The end of a helicopter-shaped aircraft body: a shroud round a dummy tail fan, with a swept fin above it and a small keel fin below. It is for looks only and must be light.

Take the centre of the boom's rear face as datum, x rearward, z up. The boom is 54 mm across there. From it a spigot runs rearward, 49.6 mm in diameter and 16 mm long, with a slot 4.4 mm wide at the top of its last 8 mm to set this part upright. The fan unit, 89.6 mm in diameter and 50 mm long, is glued in crosswise, centred at x = 77, z = 3.

Ground is at z = -166; stay 50 mm clear of it. Nothing may pass x = 270. Two 356 mm rotors turn at about z = 170, centred at x = -42 and 201 mm to each side; keep 50 mm from their tips.

The part gets bumped: 20 N in any direction at its far end. Outdoors, in the body's colour. 30 a year.

Looks set the shape, and weight so far behind the hub sets the wall. I sinter the part in PA12 as one hollow skin about 1 mm thick, then fill and paint it. No tooling suits 30 a year of a form with a tunnel through it.

The shroud starts as the boom's 54 mm circle and keeps nearly that width past the fan, so the 50 mm unit has a deep seat. The duct is 90 mm across, leaving 0.2 mm for glue.

The fin sweeps back to x = 200 and rises to z = 175. That is level with the rotors, but its tip stays about 95 mm outside their discs. The keel fin, 10 mm thick and hollow, ends about 75 mm above the ground.

The socket is 50 mm across and 16 mm deep, with a 4 mm key for the boom's slot. Its jacket alone would carry a bump: the fin's tip lies 200 mm behind the boom's face and 175 mm above its centre, a lever of up to 266 mm, and 20 N x 266 mm / 2,000 mm³ = 2.7 MPa. The socket breaks through into the hollow, and the powder leaves that way.

The part in CadQuery (millimetres):

```python
"""Tail fin. Here x runs forward and z up from the ground: the centre of the boom's rear face is at x = -527, z = 166."""

import math
import cadquery as cq

TAIL_T = 1
TAIL_Z = 166
BOOM_D = (60, 54)
BOOM_END = -527
SPIGOT_L = 16
KEY_W = 4
SHROUD = [(BOOM_END, 139, 193, 27, 0.55), (-545, 127, 204, 27, 0.66), (-568, 111, 224, 27, 0.82), (-604, 100, 236, 27, 0.88), (-640, 110, 226, 27, 0.84),
          (-664, 130, 204, 24, 0.68), (-680, 145, 185, 17, 0.58), (-691, 155, 173, 9, 0.55), (-694, 160, 168, 4, 0.55)]
FIN = [(190, -668, -548, 24, 0.68), (219, -682, -563, 23, 0.66), (249, -694, -591, 18, 0.62), (294, -711, -634, 11, 0.6), (336, -727, -674, 7, 0.6), (341, -727, -680, 4, 0.6)]
KEEL, KEEL_T = [(-560, 122), (-621, 74), (-689, 102), (-672, 154)], 10
FAN_AT = (-604, 169)
FAN_D = 90
FAN_L = 50


def even(rows, count):
    """Rows at even steps, on curves that pass through the given ones and never overshoot."""
    steps = [math.hypot(b[0] - a[0], max(abs(v - u) for u, v in zip(a[1:4], b[1:4]))) for a, b in zip(rows, rows[1:])]
    rates = [[(v - u) / h for u, v in zip(a, b)] for a, b, h in zip(rows, rows[1:], steps)]
    slopes = [rates[0], *([2 * p * q / (p + q) if p * q > 0 else 0 for p, q in zip(a, b)] for a, b in zip(rates, rates[1:])), rates[-1]]
    out = []
    for i in range(count):
        s, k = i * sum(steps) / (count - 1), 0
        while k < len(steps) - 1 and s > steps[k]:
            s, k = s - steps[k], k + 1
        t, h = s / steps[k], steps[k]
        weights = ((1 + 2 * t) * (1 - t) ** 2, t * t * (3 - 2 * t), t * (1 - t) ** 2 * h, t * t * (t - 1) * h)
        out.append([sum(w * v for w, v in zip(weights, values)) for values in zip(rows[k], rows[k + 1], slopes[k], slopes[k + 1])])
    return out


def blend(start, corner, end, fullness=0.55):
    return cq.Edge.makeBezier([start, start + (corner - start) * fullness, end + (corner - end) * fullness, end])


def streamlined(rows, plane, depth=0):
    """A smooth solid through oval sections on offsets of the plane; with depth, the room inside it, open at the first row."""
    rows, wires = even(rows, 20), []
    for k, (at, low, high, half, fullness) in enumerate(rows):
        a, b = rows[max(k - 1, 0)], rows[min(k + 1, len(rows) - 1)]
        run = b[0] - a[0]
        under = [depth * min(math.hypot(1, (b[i] - a[i]) / run), 1.6) for i in (1, 2, 3)]
        low, high, half, mid = low + under[0], high - under[1], half - under[2], (low + high) / 2
        at -= math.copysign(depth, run) * (k == len(rows) - 1)
        ring = [plane.toWorldCoords((u, v, at)) for u, v in ((0, low), (half, low), (half, mid), (half, high), (0, high), (-half, high), (-half, mid), (-half, low), (0, low))]
        wires.append(cq.Wire.assembleEdges([blend(*ring[i:i + 3], fullness) for i in (0, 2, 4, 6)]))
    return cq.Workplane(obj=cq.Solid.makeLoft(wires))


side = cq.Plane.named("YZ")
upright = cq.Plane(origin=(0, 0, 0), xDir=(0, -1, 0), normal=(0, 0, 1))
duct, socket = (FAN_AT[0], 0, FAN_AT[1]), BOOM_D[1] / 2 - 2 * TAIL_T
along = cq.Plane(origin=(BOOM_END, 0, TAIL_Z), xDir=(0, 1, 0), normal=(-1, 0, 0))

keel_room = (
    cq.Workplane("XZ")
    .polyline(KEEL).close()
    .offset2D(-1.2 * TAIL_T)
    .extrude(KEEL_T / 2 - TAIL_T, both=True)
    .edges("|Y").fillet(5 - 1.2 * TAIL_T)
)
room = (
    streamlined(SHROUD, side, TAIL_T)
    .union(streamlined(FIN, upright, TAIL_T))
    .union(keel_room)
    .cut(cq.Workplane("XZ", origin=duct).circle(FAN_D / 2 + TAIL_T).extrude(FAN_L, both=True))
    .cut(cq.Workplane("YZ", origin=(BOOM_END - 4, 0, TAIL_Z)).rect(100, 100).extrude(10))
    .cut(cq.Workplane(along).circle(socket + TAIL_T).extrude(SPIGOT_L - 2))
)

keel = (
    cq.Workplane("XZ")
    .polyline(KEEL).close()
    .extrude(KEEL_T / 2, both=True)
    .edges("|Y").fillet(5)
    .faces("|Y").edges().fillet(1.5)
)
key = cq.Workplane("XY", origin=(BOOM_END - SPIGOT_L + 4.5, 0, TAIL_Z + socket - 0.5)).box(5, KEY_W, 2)

result = (
    keel
    .union(streamlined(SHROUD, side))
    .union(streamlined(FIN, upright))
    .cut(room)
    .cut(cq.Workplane("XZ", origin=duct).circle(FAN_D / 2).extrude(FAN_L, both=True))
    .cut(cq.Workplane(along).circle(socket).extrude(SPIGOT_L))
    .union(key)
)
```
